A gas spring helps to lift a robot's arm. Its rod pushes on the arm through this pin. Depths run inward from the arm's machined outer pad, mm.
- Arm: a 40 bore, 147 deep and closed at the end. A fork interrupts it from 39.5 to 130.5, so the inner ear holds only the last 16.5.
- Rod eye: a roller bearing with a 40 bore, 38 wide, centred at depth 85. Grease enters through a groove in its inner ring.
- Pad: 88 across, three M6 threads on a 62 circle, at 30, 150 and 270 deg. Angles run anticlockwise as seen on the pad, from the arm's length toward the elbow.
- Force: up to 64 kN, whose direction swings as the arm moves. It pushes the pin toward 6 deg with the arm fully forward (64 kN), through 60 deg (51 kN), to 125 deg with the arm fully back.
- The bearing must be greased with everything in place, and the pin must come out from the pad's side.
- 600 a year.

The pin is a short beam loaded near the middle. The ears' centres lie about 65 and 53 mm from the load's, 118 apart, so the inner ear bears 64 × 65 / 118 = 35.3 kN. With 64 kN spread over 38 mm, the bending moment is 35.3 × 53 − 32 × 9.5 = 1,570 N m. On a 40 mm pin that is about 250 MPa. The grease hole in the middle raises it some 2.7 times, to about 675. The pin is tempered 42CrMo4, which yields at 650 or more.

With the cross hole at 0 deg, the pin would miss by 25 MPa at the hole's edge: the greatest push stretches that side, and the arm's swings could crack it there in time. So the hole points to 240 deg. There its edge is only squeezed, by 51 / 64 × 675 = 540 MPa at most. The three screws let the pin go in three ways, so a 4 mm dot, drilled in the cap over the cross hole, shows where the hole points. The pin must be fitted with that dot at 240 deg: of the three ways, it is the one that turns the dot toward the arm's shoulder axis, which lies at 255 deg.

It is turned with its cap in one piece, tumbled to round the hole's edges, and ground to 39.98 mm for the bearing. At 146 mm it stops 1 mm short of the bore's end, and its nose tapers to find the inner ear.

The 82 mm cap is 9 mm thick and takes three sunk M6 screws, which only keep the pin in. An M10 port in its middle leads down an 8.5 mm hole to a 4 mm cross hole at depth 85, right at the bearing's groove.

CAD program (CadQuery, mm):

```python
"""Crank pin: z = 0 on the arm's pad, +Z outward, so depths are negative. Sizes named Y are the arm's, with the pad at 347."""

import math
import cadquery as cq

LEAD = 1  # lead-in chamfer of seats
RING_SLIP = 0.02
PITCH = {3: 0.5, 4: 0.7, 5: 0.8, 6: 1, 8: 1.25, 10: 1.5, 12: 1.75, 16: 2, 20: 2.5}
CLEAR = {3: 3.4, 4: 4.5, 5: 5.5, 6: 6.6, 8: 9, 10: 11, 12: 13.5, 16: 17.5}
SINK = {5: 10, 6: 11, 8: 15, 10: 18, 12: 20, 16: 26}
PORT = 10  # grease inlets and drains
FORK_Y = (215, 309)  # the arm's fork as cast, 1.5 outside its machined faces; the rod eye sits in its middle
OUTER_Y = 345
PAD_Y = OUTER_Y + 2
BALANCER_Y = sum(FORK_Y) / 2
PIN_D, PIN_FLOOR_Y, PIN_CAP_D, PIN_CAP_T, PIN_PCD = 40, 200, 82, 9, 62
PIN_LENGTH = PAD_Y - PIN_FLOOR_Y - 1
PIN_SCREWS = (30, 150, 270)
CROSS_ANGLE = 240  # of the grease hole, on the pad: the rod's push only squeezes the pin there


def polar(radius, angle):
    return radius * math.cos(math.radians(angle)), radius * math.sin(math.radians(angle))


def turned(corners, origin=(0, 0, 0)):
    """A body of (radius, z) corners, revolved about the vertical through the origin."""
    return cq.Workplane("XZ", origin=origin).polyline(corners).close().revolve(360, (0, 0, 0), (0, 1, 0))


PIN_R = (PIN_D - RING_SLIP) / 2
PIN_NOSE = [(0, -PIN_LENGTH), (PIN_R - LEAD, -PIN_LENGTH), (PIN_R, 2 - PIN_LENGTH)]
CRANK_PIN_PROFILE = [*PIN_NOSE, (PIN_R, 0), (PIN_CAP_D / 2, 0), (PIN_CAP_D / 2, PIN_CAP_T - LEAD), (PIN_CAP_D / 2 - LEAD, PIN_CAP_T), (0, PIN_CAP_T)]

# screw holes and heads
piece = (
    turned(CRANK_PIN_PROFILE)
    .faces(">Z")
    .workplane(origin=(0, 0, 0))
    .pushPoints([polar(PIN_PCD / 2, a) for a in PIN_SCREWS])
    .cboreHole(CLEAR[6], SINK[6], PIN_CAP_T - 3)
)

# leads grease to the groove in the bearing's inner ring
way_d = PORT - PITCH[PORT]
way_end = BALANCER_Y - PAD_Y - 3
grease_way = turned([
    (0, PIN_CAP_T),
    (PORT / 2, PIN_CAP_T),
    (PORT / 2, PIN_CAP_T - 8),
    (way_d / 2, PIN_CAP_T - 8),
    (way_d / 2, way_end),
    (0, way_end - 0.3 * way_d),
])
cross_hole = (
    cq.Workplane(cq.Plane(origin=(0, 0, BALANCER_Y - PAD_Y), xDir=(0, 0, 1), normal=(*polar(1, CROSS_ANGLE), 0)))
    .workplane(offset=2)
    .circle(4 / 2)
    .extrude(PIN_R)
)

# shows the fitter where the cross hole points
dot = turned([(0, 0), (2, 0), (2, -1), (0, -1 - 0.3 * 4)], (*polar(PIN_PCD / 2, CROSS_ANGLE), PIN_CAP_T))

result = piece.cut(grease_way).cut(cross_hole).cut(dot)
```
